On a drone's folding arm, this hand-turned ring bridges the hinge and locks it without play. Distances run outward along the arm from the hinge pin: the frame's fork ends in a taper from 60 mm diameter at 20 to 58.4 mm at 32, and the arm's sleeve is 58 mm in diameter with an external M58 × 2 thread from 60 to 86. The hinge's heel reaches to 18, and the ring must stay clear of it. A sprung 6 mm button, centred at 90 and rising to 32.5 mm from the axis, must block the tightened ring from backing off. Lift bends the joint with 425 N m, which the ring must be able to carry alone. Gloved, wet hands turn it; 800 a year are needed.

The ring as drawn can't carry the bending alone. It touches the fork only on the taper, from 20.5 to 32 mm, so the whole moment must pass there, by opposed forces about 7.7 mm apart: 425 N m / 0.0077 m = 55 kN each. The fork's end is two cheeks, 10 mm thick, with a 40 mm gap between them for the arm's tongue. Some 36 mm from its root, that force bends a cheek with 2.0 kN m, over four times the 0.45 kN m at which it yields, and a longer taper wouldn't cure this.

Before the ring is made, the joint must be changed so that the ring draws the arm against the fork, like a union nut. The fork's last 12 mm grow to 68 mm in diameter, with an M68 × 2 thread in place of the taper. The sleeve gets a 65 mm flange that seats on the fork's end, with the tongue clear of the fork's throat, and is plain behind it. The ring gets the matching thread, a shoulder that pulls on the flange, and some 10 mm more diameter. Lift then pulls on one cheek through the ring and presses the flange on the other, at least 50 mm apart: 425 N m / 0.050 m = 8.5 kN at each. The thread's flanks also press the pulled cheek inward with 4.9 kN, which bends it with about 0.2 kN m, half of what it bears. As drawn, the ring is turned from 7075-T6 and anodised.

Its bore has the same taper as the fork, so it wedges on the cone and leaves no play. Beyond the taper it is 58.1 mm, a close slide over the sleeve. The thread fills the last 24 mm.

The ring runs from 20 to 86 mm. That keeps it 2 mm from the heel and puts its end face 1 mm from the button's edge, so it can loosen by half a turn at most. Unscrewing by 16 mm, or eight turns, takes it 4 mm past the fork.

The outside is 73 mm across, with twelve milled flutes 2.2 mm deep for wet gloves. At least 5 mm of wall remains over the thread.

CAD program (FreeCAD, mm):

```python
"""Lock collar. Along Z. It runs on the sleeve's thread and wedges on the fork's nose, which takes all play out of the hinge."""

import FreeCAD as App
import Part
from FreeCAD import Vector

LEAD_IN = 0.5
FORK_D = 60
HEEL = 18
CHEEK_END = {"nose": 22, "tail": 32}
BARREL_END = {"nose": 74, "tail": 86}
COLLAR_D, COLLAR_BORE, COLLAR_RIBS, COLLAR_RIB_D = 68, 58.1, 12, 73
COLLAR_FROM, CONE_D = HEEL + 2, 58.4  # the collar wedges on the cone of the fork's nose, clear of the heel
COLLAR_GROOVES, FLUTE_AT, FLUTE_D = (38, 54, 70), 42.8, 17
COLLAR_THREAD = 58
THREAD_FROM = 60


def spin(profile):
    """Revolves (radius, height) points about Z."""
    points = [Vector(r, 0, z) for r, z in profile]
    face = Part.Face(Part.makePolygon(points + points[:1]))
    return face.revolve(Vector(0, 0, 0), Vector(0, 0, 1), 360)


def collar_bore():
    return [(FORK_D / 2 + LEAD_IN, COLLAR_FROM), (FORK_D / 2 - 0.03, COLLAR_FROM + LEAD_IN), (COLLAR_BORE / 2, COLLAR_FROM + (FORK_D - COLLAR_BORE) / (FORK_D - CONE_D) * (CHEEK_END["tail"] - COLLAR_FROM)),
            (COLLAR_BORE / 2, THREAD_FROM + 2)]


def collar_profile():
    stop, rib, r = BARREL_END["tail"], COLLAR_RIB_D / 2, COLLAR_D / 2
    grooves = [p for z in COLLAR_GROOVES for p in ((rib, z), (r + 1, z), (r + 1, z + 2), (rib, z + 2))]
    return [(r, COLLAR_FROM), (r, HEEL + 6), (rib, HEEL + 8), *grooves, (rib, stop - 2), (r, stop), (COLLAR_THREAD / 2, stop), (COLLAR_THREAD / 2, THREAD_FROM + 2), *collar_bore()[::-1]]


collar = spin(collar_profile())

# flutes for the hand
flute = Part.makeCylinder(FLUTE_D / 2, BARREL_END["tail"], Vector(FLUTE_AT, 0, HEEL + 6))
flutes = [flute.rotated(Vector(0, 0, 0), Vector(0, 0, 1), i * 360 / COLLAR_RIBS) for i in range(COLLAR_RIBS)]
collar = collar.cut(flutes).removeSplitter()

result = collar
Part.show(result)
```
